Under the rim of a small robot's top deck hang six infrared sources that send messages sideways to neighbours. Each needs a housing, soldered to the deck's underside, that holds a chip 0.4 mm square and throws its 950 nm light out horizontally at up to 24 mA. A battery and the tyres pass close by, so the housing should stay within 3 mm below the deck, 2.5 mm in depth and 4 mm along the rim. That makes 3,000 housings a year, for indoor use.

Soldering heat and reflection choose the material: white PPA stands the iron or oven and sends stray light back out. It is injection moulded, as such small packages are.

The housing is a block 1.9 mm deep, 3.2 mm wide and 2.7 mm high, inside the space on all three sides. One flat face lies against the deck, so the light leaves parallel to it without bent leads.

In the front is a conical cup, 2.2 mm across at the mouth, 1.6 mm at its floor and 0.4 mm deep. The chip sits on the floor, 0.2 mm high, so it stays below the mouth and its sideways light strikes the sloping wall and is turned forward. The cup's slope also frees the mould's core. The front edges have a 0.1 mm chamfer.

A housing all of plastic can't be soldered or lit: it has no metal for the solder to wet and no path for the 24 mA. So two copper terminals, 0.15 mm thick and plated with silver, which takes both bond wire and solder, are moulded in. Both lie bare in the cup's floor, 0.2 mm apart, one under the chip and one for its bond wire, and each ends in a solder pad flush with the deck face, 0.8 mm along the rim and 1 mm deep, one pad at either end of the block, where an iron reaches its edge.

The model, in CadQuery:

```python
"""Emitter. The face that lies against the deck is at z = 0, and +z points down from the deck; the light leaves along +x.
The terminals and the chip are drawn in one solid with the housing, but the chip is no part of the moulding."""

import cadquery as cq

EMITTER = (1.9, 3.2, 2.7)  # deep, wide, high
EMITTER_WINDOW = 2.2
TERMINAL_T = 0.15  # copper, plated with silver
PAD = (1, 0.8)  # deep, along the rim
LEG_W = 0.4  # from the pad up to the cup's floor
LAND_W = 0.6  # across the cup's floor
ON_FLOOR = (True, True, False)

deep, wide, high = EMITTER
floor = deep / 2 - 0.4  # of the cup
terminals = cq.Workplane()
for side, end in ((-1, 0.3), (1, 0.5)):  # under the chip, and for its bond wire
    leg = side * (wide - PAD[1]) / 2
    terminals = (
        terminals
        .union(cq.Workplane(origin=(floor - PAD[0] / 2, leg, 0)).box(*PAD, TERMINAL_T, centered=ON_FLOOR))
        .union(
            cq.Workplane(origin=(floor - TERMINAL_T / 2, leg, 0))
            .box(TERMINAL_T, LEG_W, (high + LAND_W) / 2, centered=ON_FLOOR)
        )
        .union(
            cq.Workplane(origin=(floor - TERMINAL_T / 2, (leg + end) / 2, high / 2))
            .box(TERMINAL_T, abs(end - leg), LAND_W)
        )
    )

# reflector cup, with the die on its floor
cup = (
    cq.Workplane("XY", origin=(floor, 0, high / 2))
    .polyline([(0, 0), (0.4, 0), (0.4, EMITTER_WINDOW / 2), (0, EMITTER_WINDOW / 2 - 0.3)])
    .close()
    .revolve(360, (0, 0, 0), (1, 0, 0))
)
die = cq.Workplane("YZ", origin=(floor, 0, high / 2)).box(0.4, 0.4, 0.2, centered=ON_FLOOR)

body = (
    cq.Workplane("XY")
    .box(*EMITTER, centered=ON_FLOOR)
    .faces(">X")
    .edges()
    .chamfer(0.1)
    .cut(cup)
    .union(die)
    .union(terminals)
)

result = body
```
